A robot's tower stands on its base through one plate. The robot tips easily under a side push, so weight is welcome this low. Build: 50 a year.

Datum: the plate's centre, x across and y along, in mm.

- Below: two bars, 30 wide and 340 long, at x ±159.5, with M6 screws at y ±73 and ±146.
- Above: four 30 mm square posts at (±178, ±188.5), with M8 end threads. Each presses down with up to 380 N, and its screw comes from below.
- Two tank straps, with M5 screws at (±135, ±60).
- Cable grommets for 35 mm holes at (±130, 158).
- A leak tray lies on top; M8 x 1 fitting nuts, 13 across flats, hang under it at (±60, 142).
- Panels enclose the plate at x ±236.5 and y ±203.5.

Weight is an asset here, so the plate is steel. At 471 x 406 x 6 mm, S235 weighs about 9 kg, where aluminium would weigh 3. It is laser cut, its strap holes are tapped in a jig, and it is zinc plated. It needs no bends.

The posts stand 18.5 mm beyond the ends of the bars. That leaves their M8 screws free from below, but loads the corners as short cantilevers. Counting only the post's 30 mm width, 380 × 18.5 / 180 = 39 MPa, far below yield.

The outline leaves 1 mm to the side panels and 0.5 mm to their lips.

The grommet holes depart from the brief: they are 25 mm, at (±127, 158). Holes of 35 mm at (±130, 158) would reach x = 130 + 17.5 = 147.5 mm, and the bars begin at 144.5, so each hole would run 3 mm over a bar and the grommet's lower lip would be pinched between bar and plate. The smaller holes end at 127 + 12.5 = 139.5 mm, which leaves the lip 5 mm. They still pass the cables, at most four a side and none over 8 mm thick: even four of 8 mm make a bundle of only 19.3 mm. The wiring's designer is asked for grommets to suit, with a bore of at least 20 mm, and to bundle the cables where they pass the plate.

Six millimetres also gives the strap screws a full M5 thread without nuts. The tray's fitting nuts drop into 15.6 mm holes, just over their 15 mm corners. This lets the tray lie flat and locates it as well.

The model, in CadQuery:

```python
"""Adapter plate. Of steel: the posts stand on its overhanging corners, and it keeps the tower's weight low."""

import cadquery as cq


def four(x, y):
    """The corners of a centred rectangle."""
    return [(x, y), (-x, y), (-x, -y), (x, -y)]


def both(*spots):
    """Each spot and its mirror image in x."""
    return [(side * x, y) for x, y in spots for side in (1, -1)]


CLEAR = {2.5: 2.9, 3: 3.4, 4: 4.5, 5: 5.5, 6: 6.6, 8: 9}
BAR_X = 159.5
BAR_HOLES = (-146, -73, 73, 146)
GROMMET_D = 25  # 35 would run over the bars
TOWER_X = 238
FLANK_Y = 205
PANEL_T = 1.5
ADAPTER_T = 6
POST = 30
POST_X = 178
POST_Y = FLANK_Y - PANEL_T - POST / 2
RISER = (127, 158)
STRAPS_Y = (-60, 60)
STRAP_X = 135
DRAIN_AT = (60, 142)

plate = (
    cq.Workplane("XY")
    .box(2 * TOWER_X - 5, 2 * FLANK_Y - 4, ADAPTER_T, centered=(True, True, False))
    .edges("|Z")
    .fillet(4)
    .faces(">Z")
    .workplane(origin=(0, 0, 0))
    .pushPoints(both(*[(BAR_X, y) for y in BAR_HOLES]))
    .hole(CLEAR[6])
    .pushPoints(four(POST_X, POST_Y))
    .hole(CLEAR[8])
    .pushPoints(both(*[(STRAP_X, y) for y in STRAPS_Y]))
    .hole(5)
    .pushPoints(both(RISER))
    .hole(GROMMET_D)
    .pushPoints(both(DRAIN_AT))
    .hole(15.6)  # the nuts of drain and leak probe locate the tray
)

result = plate
```
